We need the output shaft of a small robot's drive gearbox. It carries 0.35 N m at stall and runs at up to 340 rpm.

All positions run outward from the gearbox plate's face toward the gears:
- a plastic bush, 4 mm bore, from -3.25 to 0.75 mm;
- another gear's teeth, passing 2.69 mm from your axis, from 2 to 5 mm;
- an aluminium gear, bore 5.54 mm, from 10 to 13 mm, to be fixed square and for good;
- a plastic bush, 6 mm bore, from 14 to 18 mm;
- an acetal gear from 18.8 to 22.8 mm, with a slot 4.05 mm wide and 6 mm long, which slides off for service;
- a loose collar, 6 mm bore, and then a cover plate with a 6.2 mm hole, from 30.5 to 33.5 mm.

The shaft must not stand out of the cover plate. Two a year.

The shaft must fix one gear for good and let another slide off. I turn it from C45 steel, 36 mm long, from -3.5 to 32.5 mm, so it ends 1 mm inside the cover plate.

The journals are 3.95 and 5.95 mm, 0.05 mm under their bushes. Between them the body is 5 mm: the passing teeth leave a radius of 2.69 mm, so 0.19 mm stays free.

A knurl of 5.6 mm bites into the aluminium gear's 5.54 mm bore, which needs a harder shaft. An 8 mm shoulder, 0.8 mm thick, holds that gear square and stops 0.2 mm short of the large bush.

Two milled flats, 4 mm across, run from 18.8 mm to the end. They start beyond the bush, so the journal stays round, and their shoulder stops the sliding gear. Taken as a 4 mm round, the flatted part sees 16 x 350 / (3.14 x 4³) = 28 MPa in torsion, which is low for this steel.

The part in build123d (millimetres):

```python
"""Drive shaft. It lies along z, with z = 0 at its small end, 3.5 mm behind the gearbox plate's face."""

from collections import namedtuple
from build123d import *

M3 = 3
M3_CORE = 2.5
TAP_DEPTH, CORE_DEPTH = 8, 10  # for blind M3 holes, of which this shaft has none
EDGE = 0.3  # lead-in on turned ends
RUN = 0.05  # a shaft is so much under the bore that it runs in
SHEET = 1.5
FLAT_BAR = 3
POD_OUT, POD_GAP = 103, 14
POD_IN = POD_OUT - SHEET
OUTER_IN = POD_OUT + POD_GAP
OUTER_OUT = OUTER_IN + FLAT_BAR
DRIVE_GEAR_LEVEL = POD_OUT + 2.3
BOX_GEAR_W = 3
BOX_HUB_D = 5
BOX_KNURL_D = 5.6
BOX_LEVELS = (2, 6, 10)  # where the first, second and output gear begin
Bush = namedtuple("Bush", "bore outside length flange thickness")
BUSH_4, BUSH_6 = Bush(4, 5.5, 4, 9.5, 0.75), Bush(6, 8, 4, 12, 1)
SHAFT_TAIL = 3.5  # the output shaft starts so far behind the gearbox plate's face
SHAFT_OUT = OUTER_OUT - 1  # its end shows in the outer plate
FLAT_AT, FLAT_L = 2, SHAFT_OUT - DRIVE_GEAR_LEVEL
DRIVE_SHAFT = [(BUSH_4.bore - RUN, SHAFT_TAIL + 0.85), (BOX_HUB_D, BOX_LEVELS[2] - 0.85), (BOX_KNURL_D, BOX_GEAR_W), (8, 0.8), (BUSH_6.bore - RUN, SHAFT_OUT - POD_IN + 1.2)]


def length_of(steps):
    return sum(length for _, length in steps)


def start_of(steps, index):
    return length_of(steps[:index])


def turned(steps, bore=0, tapped=False, edge=EDGE):
    """A stepped round piece along z, with lead-ins at its ends, and a bore or a blind M3 hole in each end."""
    long = length_of(steps)
    rim = [(d / 2, start_of(steps, k) + z) for k, (d, length) in enumerate(steps) for z in (0, length)]
    if edge:
        rim = [(rim[0][0] - edge, 0), (rim[0][0], edge), *rim[1:-1], (rim[-1][0], long - edge), (rim[-1][0] - edge, long)]
    with BuildPart() as piece:
        with BuildSketch(Plane.XZ):
            mouths = [(bore / 2 + edge, long), (bore / 2, long - edge), (bore / 2, edge), (bore / 2 + edge, 0)] if bore and edge else [(bore / 2, long), (bore / 2, 0)]
            Polygon(*rim, *mouths, align=None)
        revolve(axis=Axis.Z)
        if tapped:
            with Locations(Rot(0, 0, 0), Pos(0, 0, long) * Rot(180, 0, 0)):
                add(blind_thread(), mode=Mode.SUBTRACT)
    return piece.part


def blind_thread(depth=TAP_DEPTH, core=CORE_DEPTH):
    """The room of a blind M3 hole that runs along +z."""
    with BuildPart() as room:
        with BuildSketch(Plane.XZ):
            Polygon((0, 0), (M3 / 2 + EDGE, 0), (M3 / 2, EDGE), (M3 / 2, depth), (M3_CORE / 2, depth), (M3_CORE / 2, core), (0, core + 0.3 * M3_CORE), align=None)
        revolve(axis=Axis.Z)
    return room.part


def flatted(steps, flat_at, flat_l):
    """The room of two flats on the last stretch of a turned piece."""
    with BuildPart() as room:
        with Locations((0, 0, length_of(steps) - flat_l)), PolarLocations(flat_at, 2):
            Box(steps[-1][0], steps[-1][0], flat_l, align=(Align.MIN, Align.CENTER, Align.MIN))
    return room.part


with BuildPart() as shaft:
    add(turned(DRIVE_SHAFT))
    add(flatted(DRIVE_SHAFT, FLAT_AT, FLAT_L), mode=Mode.SUBTRACT)

result = shaft.part
```
